- Closes the top of a hob head's gear case and carries its oil pump. Gears go in and out through the opening.
- Datum: middle of the case's top, which is 460 (x) by 660 (y) and milled flat.
- Opening: x = -190 to 205, y = ±277. The side walls are thus 53 thick, the front wall 25.
- Pump: 6.5 kg, centred at x = -70, y = 130. Its foot has two 9 mm screw holes at 100 to each side along x, and two G1/2 ports underneath, at 65 to each side.
- A suction pipe and a spray bar, 21 across and 2.5 kg together, screw up into those ports from inside the case.
- A G1/2 filler and breather, thread 9 long, is needed clear of the pump.
- Inside: oil spray, no pressure. Outside: chips and cutting oil.
- Production: six heads a year.

A flat opening with a light pump on it asks for no more than a plate. It is cut by laser from S235, drilled, tapped and painted.

The plate is 456 x 656, so it stops 2 inside the case's edges and no rim sticks out where the casting varies. It covers at least 23 of wall all round, enough for a bead of flange sealant; only spray reaches the joint.

Thickness comes from the threads. At 9.5 mm the plate holds the breather's 9 mm thread, and gives the pump's M8 screws 1.2 diameters. No bosses or loose nuts are needed over the gears.

The four M8 fixing screws stand at x = ±170, y = ±304, in the middle of the 53 mm side walls. The front wall is only 25.

Two 23 mm holes let the pipes through to the pump's ports. Pump, pipes and lid therefore come off as one unit when the gears must be reached.

The part in CadQuery (millimetres):

```python
"""Gear case lid."""

import cadquery as cq


def both(half):
    return (-half, half)


CLEAR = {4: 4.5, 5: 5.5, 6: 6.6, 8: 9, 10: 11, 12: 13.5, 16: 17.5, 20: 22, 24: 26, 30: 33}  # ISO 273
PIPE = {"G1/8": (9.73, 0.907), "G1/4": (13.16, 1.337), "G1/2": (20.96, 1.814), "G1": (33.25, 2.309), "7/8-14": (22.225, 1.814)}  # ISO 228 and 11926: diameter, pitch
PLATE_10 = 9.53
HEAD_Y = 330
SHIFT_FACE = 215
CASE_FRONT = 655
HOB_MOTOR_XZ = (420, 440)
CASE_PUMP_PORTS = 65

CASE_LID_X = (SHIFT_FACE + CASE_FRONT) / 2 - 10
CASE_LID_SCREWS = [(x, y) for x in both(170) for y in both(HEAD_Y - 26)]
CASE_PUMP = (HOB_MOTOR_XZ[0] - CASE_LID_X - CASE_PUMP_PORTS, 130)  # on the lid, with its delivery over the input shaft
CASE_PUMP_SCREWS = [(CASE_PUMP[0] + x, CASE_PUMP[1]) for x in both(CASE_PUMP_PORTS + 35)]
CASE_SUCTION, CASE_DELIVERY = ((CASE_PUMP[0] + x, CASE_PUMP[1]) for x in both(CASE_PUMP_PORTS))

result = (
    cq.Workplane("XY")
    .box(CASE_FRONT - SHIFT_FACE + 16, 2 * (HEAD_Y - 2), PLATE_10, centered=(True, True, False))
    .edges("|Z")
    .fillet(10)
    .faces(">Z")
    .workplane(origin=(0, 0, PLATE_10))
    .pushPoints(CASE_LID_SCREWS)
    .hole(CLEAR[8])
    .pushPoints([(0, 0)])
    .hole(PIPE["G1/2"][0])
    .pushPoints(CASE_PUMP_SCREWS)
    .hole(8)
    .pushPoints([CASE_SUCTION, CASE_DELIVERY])
    .hole(23)
)
```
